The power switch of a toy quadcopter sits upside down on the circuit board, deep inside the body. Your part lets a child's fingertip work it from below, with perhaps 3 N.

Measure down from the switch's steel frame, which is 8.6 mm long and 4.4 mm wide. Its lever is 2 mm along the travel, 1.5 mm across and 4 mm long, and moves 2 mm. The outside of the shell is about 14 mm down, with an opening of 7.8 x 3 mm. The knob may reach to 20 mm down.

The shell has two guiding forks, centred 9.8 mm either side of the switch along the travel. Each is 5 mm long with a 1.6 mm slot, whose floor is 12.6 mm down. The part must stay on the lever when the board is lowered into the shell, and must not jam however it is pushed. Quantity: 100,000 a year.

The finger pushes far below a 4 mm lever, so a plain stalk would tip and strain the switch. The answer is a fin, 21 mm long and 1 mm thick, that slides in both forks. It fills the height between the switch's frame and the floors of the slots, with 0.2 mm free at each side, so the knob can slide but hardly tilt. At either end of the travel the fin still lies in both forks.

The stalk is 4.6 x 2.2 mm and ends 17.6 mm below the frame, about 3 mm outside the shell. Two grooves leave three ribs for the fingertip. With 2 mm of travel it keeps 0.6 mm to each end of the opening.

A thickened root holds a pocket of 1.95 x 1.45 mm, 0.05 mm tight on the lever both ways, so the knob stays on during assembly without glue. All of it draws along the lever, which makes it a simple ABS moulding.

The model, in CadQuery:

```python
"""Switch knob, drawn upside down: z runs down along the lever from the knob's upper end, 0.2 mm below the switch's frame, and x runs along the travel. KNOB_Z, FIN_LAND_Z and the heights of battery, roof and board count up from the seam between the body's two shells.

Pushed onto the lever before the board goes in. Its fin slides between the shell and the switch's frame, so that it cannot cock."""

import math
import cadquery as cq

CASE_WALL = 0.9
DRAFT = 0.6
PRESS = 0.05
CELL_T = 8
TAPE_T = 0.2
CELL_HEADROOM = 1.8
LATCH_T = 1.7
PACK_Z0 = -20.5
TRAY_T = 1
PACK_H = TRAY_T + TAPE_T + CELL_T + CELL_HEADROOM + LATCH_T
PACK_Z1 = PACK_Z0 + PACK_H
ROOF_T = 1
BAY_GAP = 0.3
ROOF_Z = PACK_Z1 + BAY_GAP
PH_POST = 3.4  # JST PH
BOARD_T = 0.8
BOARD_TOP = ROOF_Z + ROOF_T + 1 + PH_POST
BOARD_Z = BOARD_TOP - BOARD_T
KNOB_L = 4.6
KNOB_W = 2.2
KNOB_Z = -25
KNOB_GAP = 0.2
KNOB_GROOVE = 0.4
FIN_L = 21
FIN_T = 1
FIN_LAND_Z = -20
SLIDE_SWITCH_H = 4.5  # body height, along the lever
SLIDE_SWITCH_LEVER = 4  # how far the lever stands out
SLIDE_SWITCH_LEVER_X = 2  # lever size along the travel
SLIDE_SWITCH_LEVER_Y = 1.5  # lever size across
KNOB_H = BOARD_Z - SLIDE_SWITCH_H - KNOB_GAP - KNOB_Z
FIN_H = KNOB_H + KNOB_Z - FIN_LAND_Z - KNOB_GAP


def rib(length, width, root, tip, draft=DRAFT):
    """A rib or slot along z: length by width at its tip, wider toward its root."""
    grow = 2 * abs(tip - root) * math.tan(math.radians(draft))
    return (
        cq.Workplane("XY", origin=(0, 0, root))
        .rect(length + grow, width + grow)
        .workplane(offset=tip - root)
        .rect(length, width)
        .loft(ruled=True)
    )


along, across = SLIDE_SWITCH_LEVER_X - PRESS, SLIDE_SWITCH_LEVER_Y - PRESS
groove = rib(0.3, KNOB_W + 1, KNOB_H, KNOB_H - KNOB_GROOVE, 40)

result = (
    rib(KNOB_L, KNOB_W, 0, KNOB_H)
    .faces(">Z")
    .edges("|X")
    .chamfer(0.4)
    # three ribs for the fingertip
    .cut(groove.translate((KNOB_L / 5, 0, 0)))
    .cut(groove.translate((-KNOB_L / 5, 0, 0)))
    .union(rib(FIN_L, FIN_T, 0, FIN_H))
    .union(rib(along + 2 * CASE_WALL + 1.4, across + 2 * CASE_WALL, 0, SLIDE_SWITCH_LEVER + CASE_WALL))
    .cut(rib(along, across, 0, SLIDE_SWITCH_LEVER - KNOB_GAP, 0))
    .cut(rib(along, across, 0, 0.3, 45))
)
```
